A robot wrist has a shallow gear pocket in one cheek, closed by a flat 6 mm aluminium cover. Please design the seal between the two.

Datum: the bend axis, with x pointing to the tool. All three outlines are bands stretched round two circles:
- pocket edge: radius 42 at x = 0 and 31 at x = 84;
- cover edge: radius 54 at x = 0 and 41.5 at x = 83;
- cheek edge: flush with the cover's.

Eight M5 screws hold the cover, at (−39.3, ±27.5), (6, ±47.5), (58, ±40) and (109.5, ±25.5).

Inside, spur gears run in grease. Outside there is coolant, and the wrist should reach IP67. Both faces are flat, the cheek's being milled. Yearly need: 300.

Grease decides the material. NBR withstands mineral oil and grease, where EPDM would swell. The gasket is laser-cut from 1.5 mm sheet, thick enough to squeeze by about a fifth and take up small errors in the two faces.

Its outer edge follows the cover, so no loose lip sticks out to be torn. Its window follows the pocket, so no rubber hangs over the gears. Rubber keeps its volume, though: squeezed from 1.5 to 1.2 mm, the land grows a quarter wider and bulges by about 1.2 to 1.5 mm at each edge. Inside, this bulge stays well clear of the gears' teeth; outside, it shows as a narrow bead round the cover. The land between them is 12 mm wide at the large end and 9.5 mm at the small end.

The eight holes are 5.5 mm, for M5. All lie within the land, so each is ringed by rubber. The narrowest strip is about 2 mm, outside the two holes nearest the tool. That is the place to watch in a leak test.

CAD program (CadQuery, mm):

```python
"""Gear gasket."""

from math import cos, radians, sin, sqrt

import cadquery as cq

CLEAR = {3: 3.4, 4: 4.5, 5: 5.5, 6: 6.6, 8: 9, 10: 11, 12: 13.5, 16: 17.5, 20: 22}


def polar(r, angle):
    return r * cos(radians(angle)), r * sin(radians(angle))


def belt(circles, grow=0):
    """The outline of a band stretched round two circles (x, y, radius) that lie along x."""
    (x1, y1, r1), (x2, y2, r2) = circles
    c = (r1 - r2) / (x2 - x1)
    s = sqrt(1 - c * c)
    r1, r2 = r1 + grow, r2 + grow
    return (
        cq.Workplane("XY")
        .moveTo(x1 + r1 * c, y1 + r1 * s)
        .threePointArc((x1 - r1, y1), (x1 + r1 * c, y1 - r1 * s))
        .lineTo(x2 + r2 * c, y2 - r2 * s)
        .threePointArc((x2 + r2, y2), (x2 + r2 * c, y2 + r2 * s))
        .close()
    )


GASKET_T = 1.5
TRANSFER_MODULE = 1.5
TRANSFER_TEETH = (36, 26, 24)
IDLER_X = TRANSFER_MODULE * sum(TRANSFER_TEETH[:2]) / 2
SECOND_X = IDLER_X + TRANSFER_MODULE * sum(TRANSFER_TEETH[1:]) / 2
GEAR_CHEEK, GEAR_POCKET = [(0, 0, 55), (SECOND_X - 1, 0, 42.5)], [(0, 0, 42), (SECOND_X, 0, 31)]
GEAR_COVER_SCREWS = [
    polar(48, 145),
    polar(48, 215),
    (6, 47.5),
    (6, -47.5),
    (58, 40),
    (58, -40),
    (SECOND_X + 25.5, 25.5),
    (SECOND_X + 25.5, -25.5),
]

outline = belt(GEAR_CHEEK, -1).extrude(GASKET_T)
window = belt(GEAR_POCKET).extrude(GASKET_T)

gasket = (
    outline.cut(window)
    .faces(">Z")
    .workplane(origin=(0, 0, GASKET_T))
    .pushPoints(GEAR_COVER_SCREWS)
    .hole(CLEAR[5])
)

result = gasket
```
